The nose wheel of an unmanned aircraft is steered by a servo through a pushrod. We need the lever on top of the steering strut.

Datum: the strut's axis, seen from above.
- The strut is 50 mm across. A steel collar, 70 mm outside, is pinned to it. The lever sits on the collar's top face and is joined to it for good. The strut ends 11.5 mm above that face.
- The pushrod's eye belongs 79.2 mm aft and 11.1 mm to starboard, which makes the lever as long as the servo's arm.
- The rod ends in a clevis with an 8.3 mm slot and an 8 mm pin, running in a lined bush 10 mm outside and 8 mm long.

The servo peaks at 50 N·m, which is 625 N at the eye. Exposed to water from the wheel. One per aircraft, twelve a year.

The lever is to be fixed for good to a steel collar, so it is steel too: S355, which welds readily. It rusts in the wheel's spray, so lever and collar are painted once they are welded. Their holes are masked and greased instead: the collar has only 0.1 mm of play on the strut, and paint would spoil the bush's fit. Laser cutting gives the whole outline from plate, and the hole for the pressed bush is then drilled and reamed to 10 H7 in a jig.

Thickness is settled by the clevis. An 8 mm plate runs in its 8.3 mm slot and matches the length of the bush. Rolled plate can come some 0.3 mm too thick, though, and paint adds to that. So both faces are dressed to 8.0 mm at most within 30 mm of the bush's centre, and are greased there instead of painted.

The shape is two eyes joined by their tangents. The large one is 62 mm across with a 50.4 mm hole, which slips over the strut. Only 5.8 mm of metal is left round that hole, but the weld to the collar carries the torque there. The eye also stays inside the collar's 70 mm, which leaves a 4 mm step for the weld.

The small eye is 22 mm across, with 6 mm round the bush. Bending is slight: 625 N at about 50 mm gives some 10 MPa in the arm.

The part in build123d (millimetres):

```python
"""Steering horn. The strut's axis is x, pointing up from the middle of the plate; y points to starboard, z forward."""

import math
from build123d import *

LEVER = 80
LEVER_RAKE = 8
LEVER_T = 8
LEVER_EYE = 11
LEVER_BUSH = 10
LEVER_TIP = (LEVER * math.sin(math.radians(LEVER_RAKE)), -LEVER * math.cos(math.radians(LEVER_RAKE)))
STRUT_D = 50
X = Vector(1, 0, 0)
CUT = Mode.SUBTRACT


def facing_up(face):
    return face if face.normal_at().Z > 0 else -face


def discs(d, centres, mode=Mode.ADD):
    with Locations(*centres):
        Circle(d / 2, mode=mode)


def holes(d, centres):
    discs(d, centres, CUT)


def lever(r0, end, r1):
    """Two eyes, at the origin and at end, joined by their tangents."""
    base, open_by = math.atan2(end[1], end[0]), math.acos((r0 - r1) / math.hypot(*end))
    a, b = (Vector(math.cos(base + s * open_by), math.sin(base + s * open_by)) for s in (1, -1))
    tip, way = Vector(end), Vector(end).normalized()
    add(facing_up(Face(Wire([Edge.make_three_point_arc(a * r0, -way * r0, b * r0), Edge.make_line(b * r0, tip + b * r1),
                             Edge.make_three_point_arc(tip + b * r1, tip + way * r1, tip + a * r1), Edge.make_line(tip + a * r1, a * r0)]))))


def plate(sketch, thickness):
    """A flat piece: the sketch on the YZ plane, extruded to both sides."""
    with BuildPart() as piece:
        extrude(Plane.YZ.offset(-thickness / 2) * sketch.sketch, thickness, dir=X)
    return piece.part


with BuildSketch() as horn:
    lever(31, LEVER_TIP, LEVER_EYE)
    holes(STRUT_D + 0.4, [(0, 0)])
    holes(LEVER_BUSH, [LEVER_TIP])

result = plate(horn, LEVER_T)
```
